- The stationary handle of a squeeze tool. It also carries a pawl that holds the load between squeezes.
- Datum: the other handle's pivot at (0, 0), y up; sizes in mm.
- It sits between two plates 10.6 apart, flat against the rear one.
- Two dowels, at (39, 13.5) and (34.5, -9.5): 9 diameter at the front, stepping to 7.02 at the rear cheek, where they clamp it.
- Pawl: 5.7 thick, swinging on a 5 mm pin, 10 long, at (28.5, 7). It pushes with 3.8 kN.
- Return spring: 10 outside diameter, bearing at (28.1, -11.6) with 39 N.
- A lock's stem, 7.9 in diameter, turns at (23.5, -2) and runs through both plates; the handle must clear it.
- A hand pushes with 400 N at y = -120. A plastic grip covers everything from y = -17 to -175 and must not slide off.
- 8,000 a year, used outdoors.

The pawl needs a support on each side, and the hand needs a stiff lever. One strip of 2 mm C45 folded into a channel gives both. It is blanked, folded over a mandrel, drilled and heat treated, and the bores that locate it are ground last.

The cheeks stand 6.2 mm apart, which leaves the pawl 0.5 mm. The channel is 10.2 mm over all, so 0.4 mm stays free at the front plate.

The fold runs straight along x = 28.1 and stops at y = -20, 3.4 mm below the return spring. Above that, the spring stands on the cheeks' edges.

The front cheek has 9.03 mm bores that slip over the dowels. The rear cheek has 7 mm bores that seat on them. Across the lower dowel's bores, the weakest section, 400 N x 110 mm gives about 420 MPa, hence the heat treatment. The pawl pin slips into 5.03 mm bores, and the plates keep it there. Two 5 mm holes through the cheeks key the grip.

CAD program (CadQuery, mm):

```python
"""Fixed handle."""

import math

import cadquery as cq

PAWL_COLLAR, SPRING_COLLAR = (39, 13.5), (34.5, -9.5)
DOWEL_COLLARS = [PAWL_COLLAR, SPRING_COLLAR]  # these carry the fixed handle
HOLD_PIVOT = (28.5, 7)
SHEET_T = 2
FORK = 6.2
SIDE_PLAY = 0.2
GAP = FORK + 2 * (SHEET_T + SIDE_PLAY)  # between the two plates
MID = -GAP / 2
COLLAR_D = 9
SPIGOT_D = 7
DOWEL_PLAY = 0.03
PAWL_PIN_D = 5
FOLD_TOP = -20  # the folds end inside the grips, below the return spring
FIXED_BACK = 28.1
FIXED_FOLD = (FIXED_BACK, -170), (FIXED_BACK, FOLD_TOP)
FIXED_CHEEK = [(45.5, -170, 6), (40, -142, 20), (41, -129, 10), (38, -116, 30), (39, -33, 10), (52, -23, 2), (44, -19.5, 2), (44, -4, 10),
               (49, 12, 10), (46, 21, 5), (35, 21, 5), (22.3, 8.5, 5.3), (24.5, 3.2, 1.5), (FIXED_BACK, 1, 3), (FIXED_BACK, -3.5, 3), (25.8, -6.5, 0.8), (FIXED_BACK, -7.1, 0.5)]
FIXED_KEYS = [(36.5, -160), (35, -129)]
FIXED_BORE_D = PAWL_PIN_D + DOWEL_PLAY  # the pin slips in, and the plates keep it there
FRONT_BORE_D = COLLAR_D + DOWEL_PLAY  # the dowels slip through the front cheek and seat on the rear one
KEY_D = 5  # holes that key the grips


def rounded(start, corners, end):
    """Straight lines through the corners, each rounded to its radius."""
    points = [cq.Vector(*p[:2]) for p in (start, *corners, end)]
    outline = cq.Workplane("XY").moveTo(*start)
    for before, at, after, (_, _, radius) in zip(points, points[1:], points[2:], corners):
        u = (before - at).normalized()
        v = (after - at).normalized()
        half = u.getAngle(v) / 2
        setback = radius / math.tan(half)
        first = at + u * setback
        middle = at + (u + v).normalized() * (radius / math.sin(half) - radius)
        last = at + v * setback
        outline = outline.lineTo(first.x, first.y).threePointArc((middle.x, middle.y), (last.x, last.y))
    return outline.lineTo(*end).close()


# Two cheeks and the half-round fold that joins them
cheek = rounded(FIXED_FOLD[0], FIXED_CHEEK, FIXED_FOLD[1]).extrude(SHEET_T)
front = cheek.translate((0, 0, MID + FORK / 2))
rear = cheek.translate((0, 0, MID - FORK / 2 - SHEET_T))

inner = FORK / 2
outer = inner + SHEET_T
fold = (
    cq.Workplane("XZ", origin=(*FIXED_FOLD[0], MID))
    .moveTo(0, outer)
    .threePointArc((-outer, 0), (0, -outer))
    .lineTo(0, -inner)
    .threePointArc((-inner, 0), (0, inner))
    .close()
    .extrude(FIXED_FOLD[0][1] - FIXED_FOLD[1][1])
)

result = (
    front.union(rear)
    .union(fold)
    .pushPoints([HOLD_PIVOT])
    .hole(FIXED_BORE_D)
    .pushPoints(FIXED_KEYS)
    .hole(KEY_D)
    .pushPoints(DOWEL_COLLARS)
    .cboreHole(SPIGOT_D, FRONT_BORE_D, -MID)
)
```
